- Leads liquid from a drain valve to a hose of 8 mm bore, at the front of a chiller.
- Valve body: 20 mm round, stainless, fixed behind a 1.5 mm steel wall with its axis square to it. Its side outlet is 18.5 mm behind the wall's inner face: an 8.1 mm socket whose floor is 6 mm from the axis. The tube is TIG-welded into it.
- Wall: an 8.5 mm hole, 42 mm to the side of the valve's axis.
- In front of the wall there is 20 mm of room, under a removable cover.
- The valve is turned with a screwdriver, up to 2 N·m, and the nut that holds its body can't be relied on to keep it from turning.
- Water, glycol or ethanol mixtures, −20 to 80 °C, flowing by gravity.
- 2,500 a year.

This tube has two jobs: it carries the liquid out, and its passage through the wall is the valve's anchor. With 2 N·m on the spindle it presses on the edge of the hole with 2 / 0.042 = 48 N. At the valve body, 32 mm away, that bends an 8 x 1 mm tube with 48 x 32 / 34 = 45 MPa and twists it with 48 x 18.5 / 69 = 13 MPa, both well within stainless 304.

One bend of 16 mm radius, twice the diameter, turns the tube from the socket to the wall. Straight lengths on both sides of it give the bender its grip. The bore is 6 mm, wide enough for draining by gravity.

The end stands 16.5 mm in front of the wall. A bead of 9 mm, 3 mm long and 2 mm from the end, holds the hose, and the mouth is chamfered. The bead is wider than the 8.5 mm hole, so it is rolled only once the tube is through.

CAD program (CadQuery, mm):

```python
"""Spout."""

import cadquery as cq

DRAIN = (8, 1)  # tubes: diameter, wall
SPOUT_X = 42
BEAD = (1, 3)
DEBURR = 0.3
VALVE_OUT = -18.5
MOUTH_X, END_Z = 6, 18
BEND_R = 2 * DRAIN[0]


def revolved(*profile):
    """Round piece from (diameter, z) corners, z running down from the end of the spout."""
    return (
        cq.Workplane("XZ", origin=(SPOUT_X, 0, END_Z))
        .polyline([(d / 2, -z) for d, z in profile])
        .close()
        .revolve(360, (0, 0, 0), (0, 1, 0))
    )


(d, wall), (rise, long) = DRAIN, BEAD

# Straight runs from corner to corner, joined by a bend
path = (
    cq.Workplane("XZ")
    .moveTo(MOUTH_X, VALVE_OUT)
    .lineTo(SPOUT_X - BEND_R, VALVE_OUT)
    .tangentArcPoint((SPOUT_X, VALVE_OUT + BEND_R), relative=False)
    .lineTo(SPOUT_X, END_Z)
)
tube = (
    cq.Workplane("YZ", origin=(MOUTH_X, 0, VALVE_OUT))
    .circle(d / 2)
    .circle(d / 2 - wall)
    .sweep(path)
)

# A bead for a hose 2 before its chamfered end
outside = [(d, 2), (d + rise, 2 + long / 3), (d + rise, 2 + 2 * long / 3), (d, 2 + long)]
result = (
    tube.union(revolved(*outside))
    .cut(revolved(*[(u - 2 * wall, z) for u, z in outside]))
    .cut(revolved((d - 2 * DEBURR, 0), (d + 2 * DEBURR, 2 * DEBURR), (d + 2 * DEBURR, 0)))
)
```
